Eight M5 cap screws hold a robot's forearm to its gear unit. The forearm is a soft aluminium casting, and the heads, 8.5 mm across, would sink into it and lose their pull. Design what goes under them.

Everything is centred on the forearm's axis. The screws stand on a 56 mm circle, evenly spaced, in 5.5 mm holes, and each pulls with 8 kN. The casting's seat is a flat spot face 68 mm across. A 40 mm hole in its middle carries cables and must stay open, with no edge near them. The part reaches its seat along the forearm, through a round opening of 68 mm. Keep the pressure on the casting below 100 MPa. The joint passes 137 N m, reversing. It is dry inside, and we build 400 arms a year.

Straight on the casting, a head bears on 33 mm² and presses 242 MPa. A hard plate 2 mm thick spreads that at 45 degrees to a circle of 12.5 mm. About 95 mm² of it lies on the plate, and the pressure drops to 84 MPa. The plate itself must take the 242 MPa without denting, so it is spring steel.

One ring is easier to place down a long forearm than eight loose washers. It is 67 mm across, which passes the 68 mm opening and drops into the spot face. The middle is cut out to 44 mm, 2 mm back from the edge of the cable hole all round. Both edges still lie outside the screw heads, so each head bears fully.

The eight holes are 5.5 mm, like the casting's. The ring is flat and has no bends or threads, so it is laser cut from sheet, then tumbled to take off the burrs and blackened.

The model, in FreeCAD:

```python
"""Neck washer."""

import math
import FreeCAD as App
import Part
from FreeCAD import Vector

CLEARANCE = {3: 3.4, 4: 4.5, 5: 5.5, 6: 6.6, 8: 9, 10: 11, 16: 18}


def polar(r, degrees):
    return r * math.cos(math.radians(degrees)), r * math.sin(math.radians(degrees))


def circle_of(count, d, first=0):
    return [polar(d / 2, first + 360 * k / count) for k in range(count)]


J4_OUT_AT, J4_OUT_M = circle_of(8, 56, 22.5), 5  # the large-bearing type: 258 N m of tilt
NECK_BORE_D = 40
NECK_SPOT_D, WRIST_WASHER_T = 68, 2  # the casting's spot face, and the thickness of the hard plate under the screws' heads


def disc(d, u=0, v=0):
    return Part.makeCylinder(d / 2, WRIST_WASHER_T, Vector(u, v, 0))


openings = [disc(NECK_BORE_D + 4)]
openings += [disc(CLEARANCE[J4_OUT_M], u, v) for u, v in J4_OUT_AT]

result = disc(NECK_SPOT_D - 1).cut(openings)
Part.show(result)
```
